- Piston of a double-acting hydraulic ram that closes a grab's tine: 80 mm bore, 240 mm stroke.
- It sits on a stepped rod end. Counted from the rod's shoulder, there is a 31.96 mm seat 11 mm long, then M30 × 2 thread. The shoulder's face is 47 mm across.
- A thin M30 × 2 nut locks it from the free end.
- Pressure is 170 bar when closing and 120 bar when opening, with safety valves at 210 bar.
- The ram's own weight and a twisted tine press the piston sideways; metal must not rub on the honed bore.
- Oil must not creep past outside or along the rod's thread.
- Standard seals: a slide ring for a groove 64.5 mm in diameter and 6.3 mm wide, guide bands 1.5 mm thick, and 3 mm O-rings.
- 180 a year; seals are changed in a small workshop.

Side load and sealing are kept apart. Two guide bands, in grooves 9.7 mm wide near the ends, carry the piston. The slide ring sits midway between them and only seals. The body is 79.4 mm across, so 0.3 mm stays free all round in the 80 mm bore.

The piston is turned from cast iron bar, which is kind to the barrel if a band ever wears through. Outside, grooves and seat are cut in one chucking, so they run true to each other.

Its length of 45 mm leaves lands of about 5 mm between the grooves. Inside, 30 mm of M30 × 2 thread is followed by a 32 mm seat that centres the piston on the rod. An O-ring groove in that seat shuts off the thread.

When closing, up to 85 kN passes into the rod's shoulder, and 106 kN when a load on the tine drives the oil up to the safety valves' 210 bar. Over the ring from 34 to 47 mm that is 103 and 128 N/mm² in compression. Two 7 mm holes in the free face take a face spanner.

CAD program (CadQuery, mm):

```python
"""Piston. z counts from the free face, where the nut sits; the rod's shoulder bears on the other face, at z = 45."""

import cadquery as cq

LEAD_IN = 1
BORE = 80
ROD_M = 30
SEAT_D = 32
PISTON_L, PISTON_D, PISTON_THREAD_L, PISTON_KEY_R = 45, 79.4, 30, 32  # screwed on, and locked by the thin nut
CAP_KEY_D = 7
CAP_KEY_DEEP = 5
BAND_W = 9.7
BAND_T = 1.5
PISTON_BANDS = (4.5, 30.8)
GLIDE_GROOVE_D = 64.5
GLIDE_W = 6.3
GLIDE_Z = (PISTON_L - GLIDE_W) / 2
CORD_GROOVE_W = 4
CORD_GROOVE_DEEP = 2.4
PISTON_CORD_Z = 37


def round_bar(d, z0, z1):
    return cq.Workplane("XY", origin=(0, 0, z0)).circle(d / 2).extrude(z1 - z0)


def groove(root_d, top_d, z, width):
    return cq.Workplane("XY", origin=(0, 0, z)).circle((top_d + 1) / 2).circle(root_d / 2).extrude(width)


piston = (
    round_bar(PISTON_D, 0, PISTON_L)
    .faces("<Z").edges().chamfer(LEAD_IN)
    .cut(round_bar(ROD_M, 0, PISTON_L))
    .cut(round_bar(SEAT_D, PISTON_THREAD_L, PISTON_L))
    .faces(">Z").edges().chamfer(LEAD_IN)
)
key_holes = (
    cq.Workplane("XY")
    .polarArray(PISTON_KEY_R, 0, 360, 2)
    .circle(CAP_KEY_D / 2)
    .extrude(CAP_KEY_DEEP)
)
piston = piston.cut(key_holes)
for z in PISTON_BANDS:
    piston = piston.cut(groove(BORE - 2 * BAND_T, BORE, z, BAND_W))
piston = piston.cut(groove(GLIDE_GROOVE_D, BORE, GLIDE_Z, GLIDE_W))
piston = piston.cut(round_bar(SEAT_D + 2 * CORD_GROOVE_DEEP, PISTON_CORD_Z, PISTON_CORD_Z + CORD_GROOVE_W))

result = piston
```
